- Design a KF25 connection for the top plate of a high-vacuum vessel. One is used for roughing, its twin is a spare shut by a blank.
- Plate: 8 mm thick, with a 25 mm through hole. The flat around the hole is free to 16 mm from its centre.
- Centring ring: 26 mm across, entering the port by 2 mm. Its 5 mm O-ring, 28 mm inside, is squeezed to 3.9 mm on the port's face.
- Hinged clamp: grips a 40 mm flange with a 15° back. Its mouth is 32 mm wide, and it reaches 6 mm behind the sealing face. Fingers must get under it.
- Atmosphere presses the blank on with 0.1 MPa × 1,134 mm² = 113 N.
- Vacuum below 1e-6 Pa, up to 70 °C, no grease.
- Yearly need: 600, two to a pump.

Sealing face, recess and clamping cone must be concentric, which makes this a turned part. It comes from 304 bar, tube end first, then the seal face, and is electropolished.

The KF25 end follows the standard: a 40 mm flange with a 3 mm rim and a 15° back. Its recess is 26.2 mm wide and 2.5 mm deep, so the centring ring enters freely and stops 0.5 mm short of the floor. The O-ring then has a flat face to seal on.

The body is 28 mm across, which leaves the clamp's mouth 2 mm all round. The face stands 25 mm above the plate, so there are 19 mm under the clamp for fingers.

At the foot, a 24.8 mm spigot centres the port in the plate. It is 8 mm long and ends flush with the plate's inside, where the weld can close the gap on the vacuum side. The 22 mm bore leaves the spigot a 1.4 mm wall to weld.

CAD program (CadQuery, mm):

```python
"""KF port."""

from math import radians, tan
import cadquery as cq

WELD = 0.2
BASE_T = 8
PORT_D = 28
PORT_SPIGOT = 25
KF_D = 40
KF_RIM = 3
KF_RECESS = 26.2
KF_RECESS_H = 2.5
KF_SLOPE = 15
KF_H = 25
KF_BORE = 22
KF_BACK = KF_RIM + (KF_D - PORT_D) / 2 * tan(radians(KF_SLOPE))


def turned(*points):
    """Revolves a half section of (diameter, z) points."""
    return (
        cq.Workplane("XZ")
        .polyline([(d / 2, z) for d, z in points])
        .close()
        .revolve(360, (0, 0, 0), (0, 1, 0))
    )


def kf_flange():
    return turned((0, 0), (0, -KF_BACK), (PORT_D, -KF_BACK), (KF_D, -KF_RIM), (KF_D, 0))


result = (
    kf_flange()
    .union(cq.Workplane("XY").circle(PORT_D / 2).extrude(-KF_H))
    .union(cq.Workplane("XY").circle((PORT_SPIGOT - WELD) / 2).extrude(-KF_H - BASE_T))
    .cut(cq.Workplane("XY").circle(KF_RECESS / 2).extrude(-KF_RECESS_H))
    .cut(cq.Workplane("XY").circle(KF_BORE / 2).extrude(-KF_H - BASE_T))
)
```
